A robot's cable conduit ends its free loop at a clamp beside the elbow motor, and this part carries that clamp. Take the motor's flange face and axis as datum: ahead of the face is a 55 mm thick, 180 mm square block with two M6 threads in its flat side, 27.5 ahead and 30 and 60 from the axis. The clamp, 50 × 30 mm with M6 screws 33 apart, must sit 72 behind the face and 118 from the axis, its conduit running at 30° to the motor. Its screws come through 11 mm and must miss the motor, whose side reaches 90 from the axis. The conduit may pull 100 N in any direction; one per robot, 200 a year.

Both fixings lie parallel to the block's flat side, so a flat plate will do, with no bend.

The foot is 36 mm wide and lies wholly on the 55 mm block. From there the plate rises past the motor's edge before it turns back. The clamp's screws stand at 104 and 132 mm from the axis, so their ends pass outside the motor.

The pad under the clamp is 56 × 32 mm and turned to the conduit's angle. The inner corner is a 20 mm radius, which leaves a neck about 33 mm wide. A pull of 100 N across the plate, 70 mm from the neck, gives 7 N m and about 55 MPa there.

I laser-cut it from 4.76 mm S235, thick enough to be tapped M6 for the clamp, so no nuts are needed behind it.

The model, in build123d:

```python
"""Conduit holder."""

import math
from typing import NamedTuple
from build123d import *

class Holes(NamedTuple):
    """Like holes in a face that looks along its z. In a tapped hole, depth is that of the thread."""
    face: Plane
    spots: list
    d: float
    depth: float
    kind: str = "drilled"  # or "tapped", "reamed"
    through: bool = False
    sink: tuple = (0, 0)  # counterbore or spot face: diameter, depth
    fine: float = 0  # pitch of a fine thread

    @property
    def pitch(self):
        return self.fine or COARSE[self.d]

    @property
    def core(self):
        """The tap drill."""
        return round(self.d - self.pitch + 0.001, 1)

    def places(self, lift=0.0, turn=0.0):
        """Where the screws of these holes bear, lift above the face."""
        return [self.face.location * Pos(x, y, lift - self.sink[1]) * Rot(0, 0, turn) for x, y in self.spots]


class Seat(NamedTuple):
    """A round seat: faced to a diameter, then bored in steps (diameter, depth). A step that names a fit (such as "H7") has a lead-in."""
    face: Plane
    faced: float
    steps: tuple = ()


def spoke(length, angle):
    return Vector(length, 0, 0).rotate(Axis.Z, angle)


def upper(z, x=0.0, y=0.0):
    return Plane((x, y, z), (1, 0, 0), (0, 0, 1))


def wheels_at(at, *wheels):
    """Wheels (x, y, r) of an outline, carried to a place in the same plane."""
    return [(*tuple((at * Pos(x, y)).position)[:2], r) for x, y, r in wheels]


COARSE = {3: 0.5, 4: 0.7, 5: 0.8, 6: 1, 8: 1.25, 10: 1.5, 12: 1.75, 16: 2, 20: 2.5}
CLEARANCE = {3: 3.4, 4: 4.5, 5: 5.5, 6: 6.6, 8: 9, 10: 11, 12: 13.5, 16: 17.5, 20: 22}
POINT = 0.3  # height of a drill's point, in diameters
LEAD_IN = 1
RISE = 8  # a facing cut clears so far above its face
ARM_ADAPTER = 55
CLAMP_SCREWS = [(16.5, 0), (-16.5, 0)]
HOLDER_T, HOLDER_CLAMP, HOLDER_DIVE = 4.76, (-72, 118), 30
HOLDER_SCREWS = [(ARM_ADAPTER / 2, y) for y in (30, 60)]
HOLDER_CLAMP_AT = Pos(*HOLDER_CLAMP) * Rot(0, 0, 90 + HOLDER_DIVE)
HOLDER = [*wheels_at(Pos(*HOLDER_SCREWS[0]), (-10, -4, 8), (10, -4, 8)), (25, 104, 20), *wheels_at(HOLDER_CLAMP_AT, (22, -10, 6), (22, 10, 6), (-22, 10, 6)), (-10, 78, -20)]
HOLDER_TAPS = Holes(upper(HOLDER_T), [tuple((HOLDER_CLAMP_AT * Pos(x, y)).position)[:2] for x, y in CLAMP_SCREWS], 6, HOLDER_T, "tapped", True)


def turned(outline, at=Plane.XY):
    """A solid of revolution about the z of at, from its corners (radius, z)."""
    return Solid.revolve(Face(Wire.make_polygon([(r, 0, z) for r, z in outline])), 360, Axis.Z).moved(at.location)


def drill_depth(holes):
    """How deep the drill's full diameter goes."""
    return holes.depth + (0 if holes.through else {"drilled": 0, "reamed": 2, "tapped": 3 * COARSE.get(holes.d, 0)}[holes.kind])


def bored(*features):
    """What the tools take away for seats and groups of holes."""
    solids = []
    for f in features:
        if isinstance(f, Seat):
            outline, top = [(0, RISE), ((f.faced or f.steps[0][0] + 2 * LEAD_IN * len(f.steps[0][2:])) / 2, RISE)] + [(f.faced / 2, 0)] * bool(f.faced), 0
            for d, depth, *fit in f.steps:
                outline += [(d / 2 + LEAD_IN, -top), (d / 2, -top - LEAD_IN)] if fit else [(d / 2, -top)]
                outline, top = outline + [(d / 2, -depth)], depth
            solids.append(turned(outline + [(0, -top)], f.face))
            continue
        r, (sink, sunk) = f.d / 2, f.sink
        outline = [(0, 3), (sink / 2, 3), (sink / 2, -sunk), (r, -sunk)] if sink else [(0, 3), (r, 3)]
        if f.through:
            outline += [(r, -f.depth - 3), (0, -f.depth - 3)]
        else:
            core, deep = {"drilled": f.d, "reamed": f.d - 0.2}.get(f.kind) or f.core, drill_depth(f)
            full = deep - 0.5 if f.kind == "reamed" else f.depth
            outline += [(r, -full)] + [(core / 2, -full), (core / 2, -deep)] * (f.kind != "drilled") + [(0, -deep - POINT * core)]
        solids += [turned(outline, Plane(f.face.location * Pos(x, y))) for x, y in f.spots]
    return solids


def belt(wheels, inset=0.0):
    """The face inside a belt that runs anticlockwise round wheels (x, y, r); one with a negative r presses it in from outside."""
    wheels = [(Vector(x, y), r - inset) for x, y, r in wheels]
    runs = [math.degrees(math.atan2((b - a).Y, (b - a).X) + math.asin((r - s) / (b - a).length)) for (a, r), (b, s) in zip(wheels, wheels[1:] + wheels[:1])]
    edges = []
    for k, (centre, r) in enumerate(wheels):
        turn = (runs[k] - runs[k - 1]) % 360 - 360 * (r < 0)
        edges.append(Edge.make_three_point_arc(*(centre + spoke(r, runs[k - 1] + share * turn - 90) for share in (0, 0.5, 1))))
        following, s = wheels[(k + 1) % len(wheels)]
        edges.append(Edge.make_line(centre + spoke(r, runs[k] - 90), following + spoke(s, runs[k] - 90)))
    return Face(Wire(edges))


def holder_outline():
    with BuildSketch() as outline:
        add(belt(HOLDER))
        with Locations(*HOLDER_SCREWS):
            Circle(CLEARANCE[6] / 2, mode=Mode.SUBTRACT)
    return outline.sketch


def lift(z):
    return Pos(0, 0, z)


with BuildPart() as holder:
    extrude(holder_outline(), HOLDER_T, dir=(0, 0, 1))
    add(bored(HOLDER_TAPS), mode=Mode.SUBTRACT)

result = holder.part
```
